This plate closes one side of the servo housing in a nodding robot head and carries the head's pivot pin and its stop peg. From the nod axis (y back, z up, mm), it screws to the housing with M3 at (35, 0) and (16, 15.5), and its front edge meets a panel at y = -20 that has a slot 6.6 wide, 8.6 high and 3 deep at z = 0; the pin has an 8 mm spigot, 2.5 long, with an M3 thread, and the 4 mm peg stands 47 behind the axis. A fixed neck cheek passes 8.4 outside the housing's face, and the neck's front wall is hollowed to 28 mm radius about the axis, where no finger gap over 4 may open; the pin brings 160 N and the peg 70 N, in dry rooms, 50 a year.

Pin and peg need firm, accurate holes, so the plate is aluminium 6061-T6. At 6 mm thick it leaves 2.4 mm to the neck's cheek.

The laser cuts the outline. Under the axis it follows a 26 mm radius, which keeps a 2 mm gap to the neck's front wall at every angle. At the front a chamfered tenon, 8 mm high, enters the panel's slot and guides the plate to its place. It has 0.3 mm of play above and below, so it takes no load off the screws: they carry the pin's 160 N and the peg's 70 N alone, at worst about 265 N on one of them, or 53 MPa in its thread, which is little for steel. The plate's edge stands 0.3 mm off the panel, and the tenon is 3 mm long, so it stops 0.3 mm short of the slot's floor. At 3.3 mm it would touch the floor, and a small error would keep the plate from its screw holes.

The pin's pocket is milled 8.05 across and 3 deep. That leaves 3 mm for its screw, countersunk 1.7 from the inner face. The peg's hole is blind, 5 deep and 0.02 under size, so the peg presses in to a fixed height. With a lever of about 4.5 mm, 70 N bends the peg to 50 MPa.

The two housing screws are countersunk on the outside, so their heads stay out of the gap to the cheek.

CAD program (build123d, mm):

```python
"""Pivot plate. Closes the servo's box, and carries the pivot pin and the stop peg."""

from math import acos, degrees
from build123d import *

PIVOT_Y, PIVOT_Z = 41, -26  # the tilt axis in the head, from the middle of the face
PLAY = 0.3
M3_CLEAR = 3.4
M3_SINK = 6.8
DOWEL_D = 4
METAL_PRESS = 0.02
PILOT_L = 3
FOAM_GAP = 2
KEEL_R = 26
TILT_STOP_R = 47
TILT_STOP_DEPTH = 5
WINDOW_DEPTH = 6
SCREEN = (165, 100, 6)
PLATE_Y = WINDOW_DEPTH + SCREEN[2] + FOAM_GAP
PLATE_PAD = (54, 60, 7)
BRACKET_Y = PLATE_Y + PLATE_PAD[2]
BRACKET_HALF = 18
BRACKET_HIGH = 27
TENON_H = 8
TENON_EDGE = 1.5
CHEEK_T, CHEEK_SCREWS = 6, [(PIVOT_Y + 35, PIVOT_Z), (PIVOT_Y + 16, PIVOT_Z + 15.5)]  # the pivot plate
CHEEK_MARGIN, CHEEK_R = 7, 6  # beyond its screws and its peg, and its corners
CHEEK_X = -BRACKET_HALF - CHEEK_T
PIN_SPIGOT = 2.5
PIN_POCKET = (8.05, 3)
X = Vector(1, 0, 0)
Y = Vector(0, 1, 0)
DOWN = (Align.CENTER, Align.CENTER, Align.MAX)
CUT = Mode.SUBTRACT


def facing(point, way, x=None):
    """A place at the point with its z along the way."""
    return Plane(origin=point, x_dir=x, z_dir=way).location


PIVOT_PIN = facing((CHEEK_X + PIN_SPIGOT, PIVOT_Y, PIVOT_Z), -X, Y)  # in the head
CHEEK_SEATS = [facing((-BRACKET_HALF, y, z), -X) for y, z in CHEEK_SCREWS]


def raised(seats, by):
    return [seat * Pos(0, 0, by) for seat in seats]


def boss(seats, d, depth, mode=Mode.ADD):
    """A round boss under each seat."""
    with Locations(*seats):
        Cylinder(d / 2, depth, align=DOWN, mode=mode)


def bore(seats, d, depth, lead_in=0):
    """A hole down from each seat."""
    boss(seats, d, depth, CUT)
    if lead_in:
        with Locations(*seats):
            Cone(d / 2, d / 2 + lead_in, lead_in, align=DOWN, mode=CUT)


def countersink(seats, depth):
    bore(seats, M3_CLEAR, depth, (M3_SINK - M3_CLEAR) / 2)


def tenon(z, root):
    """From the side: a chamfered tenon that reaches into the panel's slot."""
    tip, half = root - PILOT_L, TENON_H / 2  # the play at the root also keeps the tip off the slot's floor
    with BuildSketch(mode=Mode.PRIVATE) as outline:
        Polygon((root, z - half), (root, z + half), (tip, z + half), (tip, z - half), align=None)
        chamfer(outline.vertices().group_by(Axis.X)[0], TENON_EDGE)
    return outline.sketch


def keel(front):
    """From the side: what lies under the servo's box, round about the tilt axis where the neck's front wall passes."""
    low = PIVOT_Z - BRACKET_HIGH / 2
    with BuildSketch(mode=Mode.PRIVATE) as outline:
        with BuildLine():
            heel = CenterArc((PIVOT_Y, PIVOT_Z), KEEL_R, -90, degrees(acos(BRACKET_HIGH / 2 / KEEL_R)))
            Polyline(heel @ 1, (front, low), (front, PIVOT_Z - KEEL_R), heel @ 0)
        make_face()
    return outline.sketch


STOP_PEG = facing((CHEEK_X + TILT_STOP_DEPTH, PIVOT_Y + TILT_STOP_R, PIVOT_Z), -X)
CHEEK_SINKS = [*raised(CHEEK_SEATS, CHEEK_T), facing((-BRACKET_HALF, PIVOT_Y, PIVOT_Z), X)]


def pivot_blank():
    front, rear, low = BRACKET_Y + PLAY, PIVOT_Y + TILT_STOP_R + CHEEK_MARGIN, PIVOT_Z - BRACKET_HIGH / 2
    (y, z), shoulder = CHEEK_SCREWS[1], PIVOT_Z + CHEEK_MARGIN
    with BuildSketch(mode=Mode.PRIVATE) as blank:
        Polygon((front, low), (rear, low), (rear, shoulder), (y + CHEEK_R, z + CHEEK_MARGIN), (y - CHEEK_R, z + CHEEK_MARGIN), (front, shoulder), align=None)
        fillet([v for v in blank.vertices() if v.X > PIVOT_Y], CHEEK_R)
        add([keel(front), tenon(PIVOT_Z, front)])
    return blank.sketch


with BuildPart() as plate:
    extrude(Plane.YZ.offset(CHEEK_X) * pivot_blank(), CHEEK_T, dir=X)
    countersink(CHEEK_SINKS, CHEEK_T)
    bore(raised([PIVOT_PIN], PIN_SPIGOT), *PIN_POCKET, PLAY)
    bore(raised([STOP_PEG], TILT_STOP_DEPTH), DOWEL_D - METAL_PRESS, TILT_STOP_DEPTH, PLAY)

result = plate.part
```
